- 50,000 a year, one for each cage of six module ports. It carries the modules, which sinks press down with about 6 N each, and closes the shield below.
- x runs from the cage's front face (rearward negative), y from its middle, z from the board's top.
- Its upper face lies at z 0.6 and starts at x -0.2; the board's connectors need everything behind x -38.5.
- Side walls: outer faces y ±57.125, 0.25 thick, notched 5.4 wide, up to z 1.1, at x -17.1 and -26.1, but for a stub 1.3 wide in each notch's middle that reaches down to the board. There each has an outward catch, 1.8 wide, with its tip at z 3.7.
- Five dividers, 0.25 thick, at y 0, ±19, ±38, come through from above: pin shoulders 2.4 wide at x -8.1, -17.1, -26.1, -35.1; tabs 2 long at x -12.6 and -30.6, folded sideways underneath; front heels back to x -4.7.
- It must go on from below, after the dividers.

With only 0.6 mm between the board and the modules, the floor has to be thin sheet. I use hard phosphor bronze 0.25 mm thick, nickel plated, from a progressive die. Its underside is then 0.35 mm up, and a divider tab folded beneath it still clears the board by 0.1 mm.

Going on from below, after the dividers, suggests a snap. Four tabs, 4 mm wide, turn up outside the side walls. Each has a window 2.2 mm wide whose upper edge, at z 3.7, drops over the wall's catch, so the floor can't fall. The window runs down through the bend, which clears the wall's stub and leaves two slim legs that flex easily. The tabs' top corners are rounded.

Slots for the dividers are 0.3 mm wide, with 0.2 mm to spare at each end of a pin shoulder. Where a tab folds, the slot widens to one side to make room for its bend. The sheet ends at x -38.3, ahead of the connectors.

The part in CadQuery (millimetres):

```python
"""Floor. Floor of all six ports, with four windowed tabs that snap onto the side walls."""

import cadquery as cq

PORTS = 6
PITCH = 19
PORT_H = 8.9
ROOF = 9.75
T, BEND_R = 0.25, 0.5  # cage strip and inside radius
CEILING = ROOF - T
FLOOR = CEILING - PORT_H
SIDE_Y = PORTS * PITCH / 2  # middle of a side wall
PORT_YS = [(i + 0.5) * PITCH - SIDE_Y for i in range(PORTS)]
DIVIDER_YS = [y + PITCH / 2 for y in PORT_YS[:-1]]
FRONT = -0.2
FLOOR_END = -38.3
SLIT, RELIEF, PLAY, HAIR = 0.3, 0.15, 0.2, 0.05
SHOULDER_W = 2.4
SIDE_PINS = [-12.6, -21.6, -30.6, -39.6, -50.2]
DIVIDER_PINS = [x + 4.5 for x in SIDE_PINS]
TAB_R = 0.4
TAB_XS = DIVIDER_PINS[1:3]
TAB_W = 4
TAB_TOP = 5.2
TAB_CATCH = 3.7
CATCH_W = 2.2
KEY_L = 2
SLOT_W = T + HAIR
FLOOR_FOLD_XS = SIDE_PINS[0:3:2]
FOLD_SLOT = (-SLOT_W / 2, BEND_R)
HEEL_L = 1.3
SILL_D = 3.4

lap, edge = SIDE_Y + T, SIDE_Y - T / 2 - PLAY / 2
inner, outer = lap - T / 2, lap + T / 2  # faces of an upright tab
bend = inner - BEND_R
tab_root = bend - RELIEF
sill_end = -SILL_D - HEEL_L - PLAY
fold_y = sum(FOLD_SLOT) / 2

floor = (
    cq.Workplane("XY", origin=(0, 0, FLOOR - T))
    .moveTo((FLOOR_END + FRONT) / 2, 0)
    .rect(FRONT - FLOOR_END, 2 * edge)
    .extrude(T)
    .pushPoints([(x, s * edge) for x in TAB_XS for s in (-1, 1)])
    .rect(TAB_W + 2 * SLIT, 2 * (edge - tab_root))
    .cutBlind(T)
    # Slots for the dividers' heels, pins and tabs
    .pushPoints([((sill_end + FRONT) / 2, y) for y in DIVIDER_YS])
    .rect(FRONT - sill_end, SLOT_W)
    .cutBlind(T)
    .pushPoints([(x, y) for y in DIVIDER_YS for x in DIVIDER_PINS[:-1]])
    .rect(SHOULDER_W + 2 * PLAY, SLOT_W)
    .cutBlind(T)
    .pushPoints([(x, y + fold_y) for y in DIVIDER_YS for x in FLOOR_FOLD_XS])
    .rect(KEY_L + 2 * PLAY, FOLD_SLOT[1] - FOLD_SLOT[0])
    .cutBlind(T)
)

window = cq.Workplane("XY", origin=(0, tab_root, 0)).box(
    CATCH_W, lap + T - tab_root, TAB_CATCH, centered=(True, False, False)
)
tab = (
    cq.Workplane("YZ")
    .moveTo(tab_root, FLOOR - T)
    .lineTo(bend, FLOOR - T)
    .tangentArcPoint((outer, FLOOR + BEND_R), relative=False)
    .lineTo(outer, TAB_TOP)
    .lineTo(inner, TAB_TOP)
    .lineTo(inner, FLOOR + BEND_R)
    .tangentArcPoint((bend, FLOOR), relative=False)
    .lineTo(tab_root, FLOOR)
    .close()
    .extrude(TAB_W / 2, both=True)
    .cut(window)
    .edges("|Y and >Z")
    .fillet(TAB_R)
)

for x in TAB_XS:
    floor = floor.union(tab.translate((x, 0, 0)))
    floor = floor.union(tab.mirror("XZ").translate((x, 0, 0)))

result = floor
```
